Two identical plates, 56 mm apart, form the post that carries a gait trainer's swinging arms. From the upper arm's pivot (rearward, up, in mm):
- 20 mm arm pivots: (0, 0), (0, −300).
- 16 mm arm stop pins: (44, −250), (13, −366).
- Gas spring of 2,250 N: 10 mm foot pin at (−90, −665); its 10 mm upper pin is withdrawn sideways at (−49, −237).
- M16 × 1.5 locking plunger: (−21, −77), on one side.
- M12 door bolts: 115 rearward, at −150, −210, −655, −715; a 25 mm cable passage at (115, −180).
- M5 cover screws: (−55, −675), (125, −585), (−55, −425), (−25, −135), (125, 5).

A fitter must reach the cable inside by hand. 200 a year.

The plate's real job is to hold many pins in the right places. Laser cutting gives the outline and clearance holes in one pass; the pivot, stop and foot holes are then finished to size, so that arms and spring stay parallel. Both sides use the same plate, so the plunger's thread is in both, though only one is used.

S235 at 12 mm can be welded to the post's other walls. The gas spring's foot presses with 1,125 / (10 × 12) = 9 MPa. The thickness also gives the M16 plunger eight turns of thread.

The outline is 280 mm deep and 788 mm high. Its front steps 50 mm further forward in the lower part, to surround the spring's foot. An 11 mm hole lets the spring's upper pin out. The hand opening, 107 × 100 mm with 20 mm corners, lies above the cable passage, clear of pivots and bolts.

CAD program (FreeCAD, mm):

```python
"""Back post plate. x runs through its thickness, y rearward and z up, from the machine's origin: the upper arm's pivot, from which the brief measures, lies at y 960, z 1285."""

import math
import FreeCAD as App
import Part
from FreeCAD import Vector

CLEAR = {3: 3.4, 4: 4.5, 5: 5.5, 6: 6.6, 8: 9, 10: 11, 12: 13.5}
EDGE_BREAK = 0.2
DOOR_ARM_Z = (600, 1105)
DOOR_Y = 1075
DOOR_BOLT_Z = 30
BACK_POST = [(850, 540, 25), (1130, 540, 25), (1130, 1328, 25), (900, 1328, 25), (900, 950, 20), (850, 905, 25)]
POST_COVER_SCREWS = [(905, 610), (1085, 700), (905, 860), (935, 1150), (1085, 1290)]
REAR_PIVOT = (960, 1285)
ARM_GAP = 300
ARM_H = 44
PIVOT_D = 20
ARM_ANGLES = (-22, 52)
GAS_LEVER = 80
GAS_FOOT = (870, 620)
TAIL_L = 60
ARM_STOP_D = 16
GAS_PIN_D = 10
LOCK_R = 80
LOCK_ANGLE = 255
X = Vector(1, 0, 0)


def polar(radius, angle, centre=(0, 0)):
    return centre[0] + radius * math.cos(math.radians(angle)), centre[1] + radius * math.sin(math.radians(angle))


def bearing_of(a, b):
    return math.degrees(math.atan2(b[1] - a[1], b[0] - a[0]))


def both(size):
    return size, -size


def pin_hole(d):
    """Reamed under size, so that a dowel stays in."""
    return round(d - (0.03 if d >= 8 else 0.02), 2)


def outline(*corners):
    """A closed face in the YZ plane through corners (y, z, radius)."""
    points, ends, arcs = [Vector(0, c[0], c[1]) for c in corners], [], []
    for i, corner in enumerate(corners):
        here, radius = points[i], corner[2]
        back = (points[i - 1] - here).normalize()
        on = (points[(i + 1) % len(points)] - here).normalize()
        half = back.getAngle(on) / 2
        a, b = [here + way * (radius / math.tan(half)) for way in (back, on)]
        middle = here + (back + on).normalize() * (radius / math.sin(half) - radius)
        ends.append((a, b))
        arcs.append(Part.Arc(a, middle, b).toShape())
    edges = []
    for i, arc in enumerate(arcs):
        edges += [arc, Part.LineSegment(ends[i][1], ends[(i + 1) % len(ends)][0]).toShape()]
    return Part.Face(Part.Wire(edges))


def rect(x0, y0, x1, y1, radius):
    return outline((x0, y0, radius), (x1, y0, radius), (x1, y1, radius), (x0, y1, radius))


def prism(face, start, end):
    return face.translated(X * start).extrude(X * (end - start))


def holes(spots, d, start, end):
    return [Part.makeCylinder(d / 2, end - start, Vector(start, y, z), X) for y, z in spots]


def break_edges(sheet, size):
    """Chamfers the cut edges on both sides of a sheet. Round holes stay square."""
    box = sheet.BoundBox
    rims = [
        e for e in sheet.Edges
        if min(abs(e.CenterOfMass.x - box.XMin), abs(e.CenterOfMass.x - box.XMax)) < 0.01 and len(e.Vertexes) == 2
    ]
    return sheet.makeChamfer(size, rims)


def arm_stops():
    """The two pins that the lower arm's tail meets."""
    reach, lean = math.hypot(TAIL_L, (ARM_H + ARM_STOP_D) / 2), bearing_of((0, 0), (TAIL_L, (ARM_H + ARM_STOP_D) / 2))
    return [polar(reach, -angle + s * lean, (REAR_PIVOT[0], REAR_PIVOT[1] - ARM_GAP)) for angle, s in zip(ARM_ANGLES, both(1))]


def lock_place():
    return polar(LOCK_R, LOCK_ANGLE, REAR_PIVOT)


def door_bolts():
    return [(DOOR_Y, z + up) for z in DOOR_ARM_Z for up in both(DOOR_BOLT_Z)]


def pivots(upper):
    return [upper, (upper[0], upper[1] - ARM_GAP)]


plate = prism(outline(*BACK_POST), -6, 6)
cuts = holes(pivots(REAR_PIVOT), PIVOT_D, -6, 6)
cuts += holes(arm_stops(), pin_hole(ARM_STOP_D), -6, 6)
cuts += holes([GAS_FOOT], GAS_PIN_D, -6, 6)
cuts += holes([polar(GAS_LEVER, 180 - ARM_ANGLES[1], pivots(REAR_PIVOT)[1])], GAS_PIN_D + 1, -6, 6)  # the gas spring's eye pin comes out here at the top stop
cuts += holes([(DOOR_Y, DOOR_ARM_Z[1])], 25, -6, 6)
cuts.append(prism(rect(975, 1150, 1082, 1250, 20), -6, 6))  # hand hole
cuts += holes(door_bolts(), CLEAR[12], -6, 6)
cuts += holes(POST_COVER_SCREWS, 5, -6, 6)
cuts += holes([lock_place()], 16, -6, 6)  # M16 x 1.5 for the lift lock
plate = break_edges(plate.cut(cuts), EDGE_BREAK)

result = plate
Part.show(result)
```
